This is the winding of a contactor's operating coil. It sits on a round steel core and is taped all over after winding.

- Supply 220 V DC, continuously on; 45 W at most, cold.
- At 187 V and 120 °C it must still give 1,900 ampere-turns, or the contactor stalls.
- The taped coil slips over a 35 mm core with a finished bore of 35.6, and needs at least 0.6 mm of tape inside.
- Taped length 105.6, including 3 mm of tape at each end.
- Taped outside diameter 72 at most, with about 2.75 mm of tape.
- Two brass terminals are taped to the outside, 57° either side of the front. The lower ends of their feet stand 51 mm above the coil's lower end. Each lies on a 0.6 mm barrier and needs a soldered connection.

Ampere-turns at a given voltage depend on wire size and mean turn length, while extra turns bring the power down. Enamelled copper of 0.224 mm, 18,700 turns, meets both: about 1,280 ohm, so 220² / 1,280 = 38 W cold. At 120 °C the resistance is about 1,780 ohm, and 187 V drives 0.105 A, or 1,960 ampere-turns.

The turns need a body of 37 bore, 61.5 outside and 99.6 long, with copper filling about 0.6 of the section. That calls for winding in layers, between the cheeks of a mandrel, and varnishing. With tape the coil is about 67 across.

The outer corners are rounded to 4.5 so that the tape turns over them smoothly. Two short leads come out at the terminals' feet and bridge the 0.6 barrier there; nothing else of the winding touches the brass.

CAD program (OpenSCAD, mm):

```openscad
// Winding. With its two leads, which alone touch the terminals.

$fn = 180;

FOOT_Z = -58;
CORE_L = 108;
WINDING_D = 61.5;
WINDING_BORE = 37;
WINDING_EDGE = 4.5;
WRAP_END = 3;
COIL_PAD_T = 3;
SQUEEZE = 0.2;
COIL_L = CORE_L - COIL_PAD_T * (1 - SQUEEZE);
TAG_T = 1.5;
TAG_W = 12;
TAG_Z = 13;
TAG_ANGLE = 57;
TAG_FOOT = [TAG_W - 4 * TAG_T, 20];  // wide, long; under the tape
TAG_BARRIER = 0.6;  // glass tape between each foot and the turns
LEAD = [2, 6];  // width and soldered length of the sleeved lead

r = WINDING_D / 2;
bore = WINDING_BORE / 2;
top = COIL_L - WRAP_END;

module profile() {
    hull() {
        translate([bore, WRAP_END])
            square([r - WINDING_EDGE - bore, top - WRAP_END]);
        for (z = [WRAP_END + WINDING_EDGE, top - WINDING_EDGE])
            translate([r - WINDING_EDGE, z])
                circle(r = WINDING_EDGE);
    }
}

module lead() {
    translate([-TAG_BARRIER, -LEAD[0] / 2, 0])
        cube([2 * TAG_BARRIER, LEAD[0], LEAD[1]]);
}

union() {
    rotate_extrude()
        profile();
    for (side = [-1, 1])
        rotate([0, 0, -90 + side * TAG_ANGLE])
            translate([r, 0, TAG_Z - FOOT_Z - TAG_FOOT[1]])
                lead();
}
```
